Background: the cabinet of a deburring machine has long sides 1,350 mm wide. Three of them are closed by two removable panels each, and something must stand between the panels.

Requirements:
- Stand midway between a lower and an upper horizontal tube, both 50 mm square, with 730 mm clear between them.
- Lie flush with those tubes inside and out.
- Leave a panel opening 600 mm wide on each side; the outer posts' facing sides are 1,250 mm apart.
- Carry 6 mm thick panel brackets on both flanks, at top and bottom.
- Withstand a person leaning on it with 300 N at mid height.
- Dusty, dry hall.
- 60 a year.

The openings leave 1,250 - 2 × 600 = 50 mm, and the post must be flush with 50 mm tubes, so it is the same 50 mm square tube, sawn to 730 mm. One outside size then serves the whole frame.

The wall is my choice. With 2 mm, 300 N at mid height bends it with 300 × 0.73 / 4 = 55 N m. The section modulus is about 5,700 mm³, so the stress is 10 MPa. The wall is there for sound welds to the brackets, not for strength.

S235 is welded to both tubes and powder coated with the frame. Those welds close both ends, and trapped air would blow through the last weld and swell in the coating oven. One 8 mm hole through one wall, 15 mm from the top, vents it.

CAD program (build123d, mm):

```python
"""Middle post."""

from build123d import *

STOREY = 830
TUBE = 50
TUBE_WALL = 2
TUBE_R = 4
INNER_H = STOREY - 2 * TUBE
VENT_D = 8
VENT_HIGH = 15
CUT = Mode.SUBTRACT
Y = Vector(0, 1, 0)
Z = Vector(0, 0, 1)


def at(origin, z_dir=Z, x_dir=None):
    """A place whose own Z and X point along the given ways."""
    return Plane(origin=origin, x_dir=x_dir, z_dir=z_dir).location


def tube_section(size, wall):
    with BuildSketch() as section:
        RectangleRounded(size, size, TUBE_R)
        RectangleRounded(size - 2 * wall, size - 2 * wall, TUBE_R - wall, mode=CUT)
    return section.sketch


def standing_tube(height, size=TUBE, wall=TUBE_WALL):
    with BuildPart() as tube:
        extrude(tube_section(size, wall), height)
    return tube.part


def holes(points, d, normal=Z, depth=None):
    """Drills the part that is being built at these points of a face."""
    with Locations(*[at(Vector(p), normal) for p in points]):
        Hole(d / 2, depth)


with BuildPart() as post:
    add(standing_tube(INNER_H))
    holes([(0, -TUBE / 2, INNER_H - VENT_HIGH)], VENT_D, Y, TUBE_WALL)

result = post.part
```
